- An oil mist collector has a duct opening in both end walls, and only one is used. This part closes the other, and must fit either end.
- Datum: the opening's centre. The opening is 610 wide x 356 high.
- The wall has sixteen M8 nuts on its inside: at x = ±67 and ±201 with y = ±207, and at x = ±328 with y = ±69 and ±207.
- Between wall and part lies a soft gasket, 712 x 472 mm outside, with a 610 x 356 window.
- Load: up to 5 kPa of suction, which pulls the part toward the opening.
- Oil mist inside, hall air at 10 to 40 °C outside.
- 80 needed a year.

A flat plate is enough, because the suction presses it onto its gasket. It is laser cut from 3 mm S235 and painted. Its outline is that of the gasket, 712 x 472 mm, so the rubber is backed out to its edge.

The thickness follows from the opening. Taken as a strip across the 356 mm, the plate sees 0.005 x 356² / 8 / 1.5 = 53 N/mm² and bows about 2 mm. A 2 mm sheet would also hold, but would bow 3.4 times as far and tend to lift its rim off the gasket between the bolts. At 3 mm it needs no folds or ribs.

The sixteen holes follow the wall's nuts. They are 9.5 mm across, which leaves 0.75 mm round each bolt for error in the nuts' places. The pattern is symmetrical, so the plate fits either end and either way up.

CAD program (FreeCAD, mm):

```python
"""Inlet blank."""

import FreeCAD as App
import Part
from FreeCAD import Vector

SHEET = 3
CORNER_R = 4
STUD_CLEAR = 9.5
BAY_W = 800
LENGTH = 3 * BAY_W
INLET_FLANGE = (712, 472)
INLET_BOLTS = [(u, s * 207) for s in (-1, 1) for u in (-201, -67, 67, 201)] + [(s * 328, v) for s in (-1, 1) for v in (-207, -69, 69, 207)]


def holes(part, places, d, depth=LENGTH):
    """Holes square to the plane, to that depth on either side of it."""
    return part.cut([Part.makeCylinder(d / 2, 2 * depth, Vector(u, v, -depth)) for u, v in places])


def flat(length, width, t, bolts, bolt_d, radius):
    part = Part.makeBox(length, width, t, Vector(-length / 2, -width / 2, 0))
    corners = [e for e in part.Edges if e.BoundBox.ZLength > t / 2]
    part = part.makeFillet(radius, corners)
    return holes(part, bolts, bolt_d)


result = flat(*INLET_FLANGE, SHEET, INLET_BOLTS, STUD_CLEAR, CORNER_R)
Part.show(result)
```
